This hollow vertical shaft carries an indexing table and the eight rollers that a cam drives. Heights are from the plane of the rollers. A fixed Ø75 column runs up the middle. A 150-bore taper bearing sits at +81 to +119, with a lip seal for Ø150 just below it, and a 100-bore one at −63 to −38, drawn up by an M100 × 2 nut. The table rests at +132 on six M12 screws on Ø122, with a Ø96 pilot and two Ø10 dowels, and its skirt reaches down round the shaft to +119, where it backs the upper bearing's inner ring. The rollers' studs are Ø20 × 26, radial and evenly spaced, with roller middles at radius 85. The cam comes within 76.5 of the axis. One roller may take 6.2 kN and the shaft 527 N m, and twice that at a start, in oil splash. Rollers must be replaceable in place from one side. Output is 150 a year.

Station accuracy depends on where the roller seats lie relative to the bearings, so I make shaft and turret in one piece. The seats are jig-ground from the finished journals, to a position of 0.012. The material is tempered 42CrMo4 hollow bar, which saves boring out most of the Ø80 middle.

The turret is Ø150 × 48, which leaves 1.5 to the cam, with eight flats at 72 for the studs. A set screw from above locks each stud. Above the turret the shaft necks to Ø104, giving a key room to reach those screws from the side. Twist is no concern in the neck: twice 527 N m gives about 7 MPa.

The Ø150 journal runs on down as the seal's land and is hardened there. A long cone at its top opens the lip on assembly. The dowel holes stand 175° apart, not 180°, so the table goes on one way only.

CAD program (CadQuery, mm):

```python
"""Output shaft. Hollow shaft and turret in one, about the plane of the rollers"""

import math
import cadquery as cq

AXIS_Z = 110
STOPS = 8
STEP = 360 / STOPS
SLIP = 0.03  # off a spigot or key that is pushed home by hand
TIGHT = {20: 0.035, 30: 0.012, 40: 0.02, 52: 0.035, 100: 0.012, 150: 0.04, 140: 0.035, 210: 0.045}  # interference by diameter: r6 on a follower's stud, m5 under a seal's ring, p5 under the cam, m6 or n6 under a fixed cone, k5 under the one that its nut moves, N7 round a cup
LEAD, EDGE = 1, 0.5  # lead-in chamfer, broken edge
UNDERCUT = (1.2, 0.4, 4)  # DIN 509 E at ground shoulders: radius, depth, width
PITCH = {4: 0.7, 5: 0.8, 6: 1, 8: 1.25, 10: 1.5, 12: 1.75, 14: 2}
CLEAR = {4: 4.5, 5: 5.5, 6: 6.6, 8: 9, 10: 11, 12: 13.5}
TAPPED = {"ring": (14, 21), "lifting": (14, 28), "pad": (14, 21), "side": (12, 21), "bearing cover": (10, 20), "post flange": (8, 17), "plate": (6, 10), "eccentric": (8, 13.5),
          "table": (12, 23), "cap": (6, 10), "post": (5, 10), "sensor": (5, 10), "lock": (5, 10), "grease": (6, 8), "shaft": (6, 16), "puller": (10, 15)}  # blind threads: size, and depth
WALL = 12
UPPER_BEARING = (150, 210, 38, 38, 30)  # 32930 in class P5, as its cone's run-out shifts the followers
LOWER_BEARING = (100, 140, 25, 25, 20)  # 32920 in class P5
LOWER_CUP_Z = 72
OUTPUT_NUT = (100, 2, 130, 120, 20, 10, 4)  # it locks itself, and takes the KM20 socket, 142.5 across, from below
TABLE_TURN = 45
OUTPUT_BORE = 80
PILOT_D, PILOT_L, JOINT_PCD, JOINT_TURN = 96, 8, 122, 30
SEAL_LEAD = (3.5, 10)  # DIN 3760: the cone on the shaft's top that opens the grease seal's lip, a side and along
JOINT_Z = 242
DOWEL_D = 10
DOWEL_DEEP = 16
DOWEL_SPARE = 2
DOWELS_AT = (0, 175)
TURRET_D, TURRET_H, TURRET_FLAT, SHAFT_END_Z = 150, 48, 72, 25
NECK_D, NECK_R, NECK_TOP_Z = 104, 4, 173  # over the turret: room for a key on the followers' set screws, from the side
STUD_D = 20
SET_SCREW_R = 61
OUTPUT_RELIEF = (97, 5)  # of the thread
SHAFT_END, SHAFT_RELIEF, LOWER_SEAT_END, NECK_END, UPPER_SEAT_END, SHAFT_TOP = (
    z - AXIS_Z for z in (SHAFT_END_Z, LOWER_CUP_Z - LOWER_BEARING[2] - 1, LOWER_CUP_Z + 2, NECK_TOP_Z, JOINT_Z - SEAL_LEAD[1], JOINT_Z))


def on_circle(radius, angle):
    return radius * math.cos(math.radians(angle)), radius * math.sin(math.radians(angle))


def drilled(d, depth):
    """The tap drill goes three pitches past a blind thread, and from M14 two."""
    return depth + (3 if d < 14 else 2) * PITCH[d]


def tapped(d, depth):
    """A blind tapped hole down from z = 0: countersink, thread, and the tap drill with its point."""
    core, floor = (d - PITCH[d]) / 2, drilled(d, depth)
    return (
        cq.Workplane("XZ")
        .polyline([(0, 0), (sunk(d), 0), (d / 2, d / 2 - sunk(d)), (d / 2, -depth), (core, -depth), (core, -floor), (0, -floor - 0.6 * core)])
        .close()
        .revolve(360, (0, 0, 0), (0, 1, 0))
    )


def sunk(d):
    """The radius of the countersink at the mouth of a thread."""
    return d / 2 + PITCH[d] / 4


def undercut(radius, z, way, sizes=UNDERCUT):
    """A ground seat's run-out, from its shoulder at z along the seat."""
    _, deep, wide = sizes
    return [(radius - deep, z), (radius - deep, z + way * (wide - 1.5)), (radius, z + way * wide)]


def cone_seat(bearing):
    return (bearing[0] + TIGHT[bearing[0]]) / 2


def rims(part, *circles):
    """The round edges of a turned piece, each named by its diameter and height."""
    return part.edges("%CIRCLE").filter(
        lambda e: any(abs(2 * e.radius() - d) < 0.2 and abs(e.Center().z - z) < 0.01 for d, z in circles)
    )


low_r, high_r, pilot_r, half = cone_seat(LOWER_BEARING), cone_seat(UPPER_BEARING), (PILOT_D - SLIP) / 2, TURRET_H / 2
thread_r, relief_r = OUTPUT_NUT[0] / 2, OUTPUT_RELIEF[0] / 2
section = [
    (OUTPUT_BORE / 2, SHAFT_END), (thread_r, SHAFT_END), (thread_r, SHAFT_RELIEF), (relief_r, SHAFT_RELIEF + 3.5), (relief_r, SHAFT_RELIEF + OUTPUT_RELIEF[1]),
    (low_r, SHAFT_RELIEF + OUTPUT_RELIEF[1] + 1.5), (low_r, LOWER_SEAT_END), (relief_r + LEAD, LOWER_SEAT_END + 2), (relief_r + LEAD, -half),
    (TURRET_D / 2, -half), (TURRET_D / 2, half), (NECK_D / 2, half), (NECK_D / 2, NECK_END), (high_r, NECK_END), (high_r, UPPER_SEAT_END),
    (high_r - SEAL_LEAD[0], SHAFT_TOP), *undercut(pilot_r, SHAFT_TOP, 1), (pilot_r, SHAFT_TOP + PILOT_L), (OUTPUT_BORE / 2, SHAFT_TOP + PILOT_L),
]
shaft = cq.Workplane("XZ").polyline(section).close().revolve(360, (0, 0, 0), (0, 1, 0))
shaft = rims(shaft, (2 * (pilot_r - UNDERCUT[1]), SHAFT_TOP)).fillet(UNDERCUT[0])
shaft = rims(shaft, (2 * (relief_r + LEAD), -half)).fillet(3)
shaft = rims(shaft, (NECK_D, half), (NECK_D, NECK_END)).fillet(NECK_R)
shaft = rims(shaft, (2 * thread_r, SHAFT_END), (OUTPUT_BORE, SHAFT_END), (TURRET_D, -half), (TURRET_D, half), (2 * high_r, NECK_END),
             (PILOT_D, SHAFT_TOP + PILOT_L), (OUTPUT_BORE, SHAFT_TOP + PILOT_L)).chamfer(LEAD)

# On the turret's flats, z outward and x down. At a station two rollers straddle the line to the cam.
for k in range(STOPS):
    angle = -90 - STEP / 2 + k * STEP
    flat = cq.Workplane(cq.Plane(origin=(*on_circle(TURRET_FLAT, angle), 0), xDir=(0, 0, -1), normal=(*on_circle(1, angle), 0)))
    shaft = shaft.cut(flat.rect(2 * TURRET_H, TURRET_H).extrude(WALL))
    shaft = shaft.copyWorkplane(flat).pushPoints([(0, 0)]).cskHole(STUD_D, STUD_D + 2 * EDGE, 90, TURRET_FLAT / 2)

# On the turret's underside, from where their holes are drilled and tapped; the screws go in from above.
set_screws = cq.Workplane("XY", origin=(0, 0, -half)).polarArray(SET_SCREW_R, STEP / 2, 360, STOPS)
shaft = shaft.cut(set_screws.circle(8 / 2).extrude(TURRET_H))
shaft = shaft.cut(set_screws.circle(CLEAR[8] / 2).extrude(half))

# Between table and output shaft
joint = cq.Workplane("XY", origin=(0, 0, SHAFT_TOP))
thread = tapped(*TAPPED["table"]).val()
shaft = shaft.cut(
    joint.polarArray(JOINT_PCD / 2, TABLE_TURN + JOINT_TURN, 360, 6).eachpoint(lambda place: thread.moved(place), True)
)
shaft = (
    shaft.copyWorkplane(joint)
    .pushPoints([on_circle(JOINT_PCD / 2, TABLE_TURN + angle) for angle in DOWELS_AT])
    .cskHole(DOWEL_D, DOWEL_D + 2 * EDGE, 90, DOWEL_DEEP + DOWEL_SPARE)
)

result = shaft
```
